The cutting head of a pneumatic nipper hangs in a fork on one cross pin. A hire depot changes the head with a hammer and punch, so the pin must come out and still never work loose in use.

Interfaces, from the outer face of the first cheek:
- first cheek 0 to 3.75 mm, slot to 10.75 mm, second cheek to 14.5 mm;
- both cheeks are anodised aluminium with 4 mm H7 holes;
- the head fills the slot and has a hardened 4 mm bore, which swings 6° on the pin, 120 times a minute.

Load: at most 188 N across the pin, from the piston's thrust at top pressure. Nothing may stand more than 4.5 mm out of either cheek, or it would leave the body's outline. Surroundings are oily and dusty. Quantity: 1,500 a year, plus spares.

Strength isn't the issue: 188 N over two sections of 12.4 mm² is 8 MPa. Wear and holding are. The pin is turned from 100Cr6, hardened, and ground.

It grips in the first cheek only. There it measures 4.025 mm over a length of 3.3 mm, which with its 0.3 mm taper ends inside the 3.75 mm cheek, so the press fit never reaches the head's bore. The rest is 3.98 mm: it slides through the head and the second cheek, and the head's bore turns freely on it.

A 5 mm head, 1.8 mm thick, stops the pin at the right depth. The other end stands 1.2 mm out of the second cheek, where a punch can find it, and a 0.3 mm chamfer leads it in. Both ends stay well inside the 4.5 mm allowed. Once the punch has freed the press seat, the pin slides out.

CAD program (CadQuery, mm):

```python
"""Pivot pin."""

import cadquery as cq

CHEEKS_W = 14.5
PIN_HOLE_D = 4
PIN_D = PIN_HOLE_D - 0.02
PIN_SEAT_D, PIN_SEAT_L = PIN_HOLE_D + 0.025, 3.3  # press fit in the cheek under its head; a punch drives it out to change the head
PIN_HEAD_D, PIN_HEAD_H = 5, 1.8
PIN_PROUD, PIN_CHAMFER = 1.2, 0.3

pin = (
    cq.Workplane("XZ")
    .polyline([
        (0, -PIN_HEAD_H),
        (PIN_HEAD_D / 2 - PIN_CHAMFER, -PIN_HEAD_H),
        (PIN_HEAD_D / 2, -PIN_HEAD_H + PIN_CHAMFER),
        (PIN_HEAD_D / 2, 0),
        (PIN_SEAT_D / 2, 0),
        (PIN_SEAT_D / 2, PIN_SEAT_L),
        (PIN_D / 2, PIN_SEAT_L + PIN_CHAMFER),
        (PIN_D / 2, CHEEKS_W + PIN_PROUD - PIN_CHAMFER),
        (PIN_D / 2 - PIN_CHAMFER, CHEEKS_W + PIN_PROUD),
        (0, CHEEKS_W + PIN_PROUD),
    ])
    .close()
    .revolve(360, (0, 0, 0), (0, 1, 0))
)

result = pin
```
